Two displacers of a cryopump, one above the other, move together by 25 mm at 72 strokes a minute, and this piece joins them while letting each find its own bore. Taking the lower one's top face as datum, it offers an M22 × 1 thread 12 mm deep, with a 21 mm pack of shot 10 mm down and a piston ring of 27.2 mm inside diameter just under the face; the upper one begins at 35 mm with a 14 mm socket, 12 mm deep, crossed by a 5 mm pin 6 mm up. Helium for the pack has to enter from the space between the two, whose swept volume is 48 cm³ and where idle gas costs cooling; the lower bore, 30 mm wide, surrounds the piece at the bottom of the stroke, the pull is at most 110 N at 80 K, overhauls are 12,000 hours apart, and 400 are needed yearly.

The pin joint works back and forth 72 × 60 × 12,000 = 52 million times between overhauls, so the link is stainless steel, turned from bar.

- **Joint:** the 13.8 mm neck has 0.1 mm all round in its socket, and its 5.2 mm cross hole has 0.2 mm of play on the pin. The lower displacer can shift and tilt slightly to follow its bore.
- **Head:** 29.4 mm across and 28 mm long. It nearly fills the 30 mm bore. With the neck's diameter instead, it would leave 15 cm³ more idle gas, against 48 cm³ swept. Its lower face also holds the piston ring in place.
- **Gas way:** 7 mm remains between head and upper displacer, enough for a 5.2 mm cross hole. From there an 8 mm bore leads down to a recess 16 mm wide, which spreads the gas over the pack.

The weakest section, at the gas hole, is about 68 mm², so 110 N gives 1.6 MPa. An undercut behind the M22 × 1 thread lets the head seat flat.

The model, in build123d:

```python
"""Displacer link."""

from collections import namedtuple
from build123d import *

BORE_2 = 30
STATION_1_Z = 250
STATION_2_Z = 90
STATION_FLOOR = 10
THROW, END_GAP = 12.5, 2  # stroke 25; the displacers are drawn at mid-stroke, rising
BODY_1_Z, BODY_2_Z = (z + STATION_FLOOR + END_GAP + THROW for z in (STATION_1_Z, STATION_2_Z))
BODY_2_L = 125
PACK_2_D = 21
LEDGE = 2.5
LINK_THREAD, LINK_IN, LINK_D, LINK_BORE, SOCKET, PIN_IN = (22, 1), 10, 14, 8, 12, 6
LINK_NECK = BODY_1_Z - BODY_2_Z - BODY_2_L
LINK_HEAD = LINK_NECK - 7
Holes = namedtuple("Holes", "at way d depth pitch kind", defaults=(0, "through"))
BACK = (0, 1, 0)
LINK_HOLES = [Holes([(0, -LINK_D / 2, LINK_NECK + PIN_IN)], BACK, 5.2, LINK_D), Holes([(0, -LINK_D / 2, LINK_HEAD + 3.5)], BACK, 5.2, LINK_D)]
STANDING = (Align.CENTER, Align.CENTER, Align.MIN)
CUT = Mode.SUBTRACT


def disc(d, z0, z1, at=(0, 0), mode=Mode.ADD):
    with Locations((at[0], at[1], z0)):
        Cylinder(d / 2, z1 - z0, align=STANDING, mode=mode)


def bore(d, z0, z1, at=(0, 0)):
    disc(d, z0, z1, at, CUT)


def turned(*outline, mode=Mode.ADD):
    with BuildSketch(Plane.XZ) as section:
        Polygon(*outline, align=None)
    revolve(section.sketch, Axis.Z, mode=mode)


def groove(d0, d1, z0, z1):
    turned((d0 / 2, z0), (d1 / 2, z0), (d1 / 2, z1), (d0 / 2, z1), mode=CUT)


def drill(*groups):
    for h in groups:
        with Locations(*[Plane(mouth, z_dir=h.way) for mouth in h.at]):
            Cylinder(h.d / 2, h.depth, align=STANDING, mode=CUT)
            if h.pitch and h.kind == "blind":
                Cylinder((h.d - h.pitch) / 2, h.depth + 2 * h.pitch, align=STANDING, mode=CUT)
            if h.kind == "reamed":
                Cylinder(h.d / 2 - 0.1, h.depth + 1, align=STANDING, mode=CUT)
            if h.kind == "pointed":
                with Locations((0, 0, h.depth)):
                    Cone(h.d / 2, 0, 0.3 * h.d, align=STANDING, mode=CUT)


with BuildPart() as p:
    disc(LINK_THREAD[0], -LINK_IN, 0)
    groove(LINK_THREAD[0] - 1.6, LINK_THREAD[0], -2, 0)
    disc(BORE_2 - 0.6, 0, LINK_HEAD)
    disc(LINK_D - 0.2, LINK_HEAD, LINK_NECK + SOCKET - 0.5)
    bore(LINK_BORE, -LINK_IN, LINK_HEAD + 5)
    bore(PACK_2_D - 2 * LEDGE, -LINK_IN, 2 - LINK_IN)
    drill(*LINK_HOLES)

result = p.part
```
